Guide bar under a small lift cylinder: it keeps two guide shafts parallel to the piston rod. Origin on the rod's axis, at the level of the cylinder's foot; x sideways, y to the rear.

- Cylinder: base 40 × 36 mm, centred, with a 14 mm pilot 3 mm long.
- Carriage leg: 60 mm wide, y 18 to 32, ending at the same level, with M5 threads at x ±22, y 25.
- Guide sleeves: 18 mm outside, at x ±78.5, y 0, each held by snap rings 18 mm apart.
- The rod's end piece, 13.8 mm round, rises to 6 mm below the origin. Its hexagon, 16.2 mm over corners, rises to 14.5 mm below.
- Load: up to 21 N m of tilt from the shafts, made up of 19 N m sideways and 8 N m fore and aft.

What matters is that shafts and rod run parallel, so I mill both sleeve bores, the leg's rebate and the cylinder's groove in one set-up from 6061.

The snap rings fix the thickness at 18 mm. Leg and cylinder share one floor, 4 mm down. The groove is 40.2 mm wide for the 40 mm cylinder, so its walls place the bar sideways. The underside then lies 14 mm below the floor, which leaves 0.5 mm over the hexagon. A 14.5 mm hole clears the pilot and the round part of the rod's end. A tunnel 15 mm wide and 8 mm high crosses the underside.

Two M5 screws from below, heads sunk 8 mm, hold it to the leg. Over their 44 mm spacing, 19 N m of sideways tilt is about 440 N on each. The 8 N m fore and aft, over the 7 mm to the leg's edge, adds about 570 N. The body is 48 mm wide and tapers at the ends, which still leaves 4.4 mm of wall round each sleeve.

CAD program (build123d, mm):

```python
"""Crossbar. Here z = 0 is its top face, 4 mm above the level of the cylinder's foot."""

import math
from build123d import *

LEAD_IN = 0.4
CLEAR = {3: 3.4, 4: 4.5, 5: 5.5, 6: 6.6}
COUNTERBORE = {3: 6.5, 4: 8, 5: 9.5, 6: 11}
WAY_R = 6
RAIL_SEAT = 2
RUNNER_H = 33
CYL_OFFSET = 38
CARRIAGE_BACK = RAIL_SEAT - RUNNER_H
CARRIAGE_T = 2 * (CYL_OFFSET + CARRIAGE_BACK)
LEG_W = 60
LEG_END = -108
LIFT_W = 40
LIFT_D = 36
CROSS_TOP, CROSS_L, CROSS_T, CROSS_TAPER, GROOVE_W, TUNNEL_W, TUNNEL_H = -104, 188, 18, 22, LIFT_W + 0.2, 15, 8
CROSS_W = 48
CROSS_END_W = 8
PILOT_WAY_D = 14.5
CROSS_SINK = 8
GROOVE_DEPTH = CROSS_TOP - LEG_END
CROSS_SCREWS = [(side * 22, (LIFT_D + CARRIAGE_T) / 2) for side in (-1, 1)]
GUIDES = [(side * 78.5, 0) for side in (-1, 1)]
SLEEVE_D = 18
DOWN = (180, 0, 0)
ON = (Align.CENTER, Align.CENTER, Align.MIN)
UNDER = (Align.CENTER, Align.CENTER, Align.MAX)
CUT = Mode.SUBTRACT


def outline(*corners, plane=Plane.XY):
    """A face through corners (u, v), or (u, v, radius) where one is rounded."""
    points = [c[:2] for c in corners]
    if sum(a[0] * b[1] - b[0] * a[1] for a, b in zip(points, points[1:] + points[:1])) < 0:
        points.reverse()
    with BuildSketch() as sketch:
        Polygon(*points, align=None)
        for u, v, radius in (c for c in corners if len(c) == 3):
            fillet(sketch.vertices().sort_by_distance((u, v, 0))[0], radius)
    return plane * sketch.face()


def half_section(*corners):
    """The half section of a round piece, through corners (diameter, z)."""
    return outline(*[(d / 2, z) for d, z in corners], plane=Plane.XZ)


def drill_point(d):
    return d / 2 / math.tan(math.radians(59))


def bore(*steps, point=False, lead=LEAD_IN):
    """The room of a hole down from z = 0, in steps (diameter, depth), with a lead-in at its mouth."""
    corners, top = [(0, 0)] + [(steps[0][0] + 2 * lead, 0)] * bool(lead), lead
    for d, depth in steps:
        corners += [(d, -top), (d, -depth)]
        top = depth
    with BuildPart() as room:
        revolve(half_section(*corners, (0, -top - point * drill_point(steps[-1][0]))))
    return room.part


def sunk(d, sink, through):
    """A counterbored hole for a cap screw."""
    return bore((COUNTERBORE[d], sink), (CLEAR[d], through))


end, side, back = CROSS_L / 2, CROSS_W / 2, LIFT_D / 2 + CARRIAGE_T
half = [(end - CROSS_TAPER, -side), (end, -CROSS_END_W / 2), (end, CROSS_END_W / 2), (end - CROSS_TAPER, side), (LEG_W / 2, side, WAY_R), (LEG_W / 2, back)]
with BuildPart() as piece:
    extrude(outline(*half, *[(-u, *rest) for u, *rest in half[::-1]]), -CROSS_T)
    Box(GROOVE_W, 2 * back, GROOVE_DEPTH, align=UNDER, mode=CUT)
    with Locations((0, back - CARRIAGE_T / 2)):
        Box(CROSS_L, CARRIAGE_T, GROOVE_DEPTH, align=UNDER, mode=CUT)
    chamfer(piece.edges().group_by(Axis.Z)[-1], LEAD_IN)
    with Locations((0, 0, -CROSS_T)):
        Box(TUNNEL_W, 2 * back, TUNNEL_H, align=ON, mode=CUT)
    with Locations((0, 0, -GROOVE_DEPTH)):
        add(bore((PILOT_WAY_D, CROSS_T)), mode=CUT)
    with Locations(*GUIDES):
        add(bore((SLEEVE_D, CROSS_T)), mode=CUT)
    with Locations(*[Location((x, y, -CROSS_T), DOWN) for x, y in CROSS_SCREWS]):
        add(sunk(5, CROSS_SINK, CROSS_T), mode=CUT)

result = piece.part
```
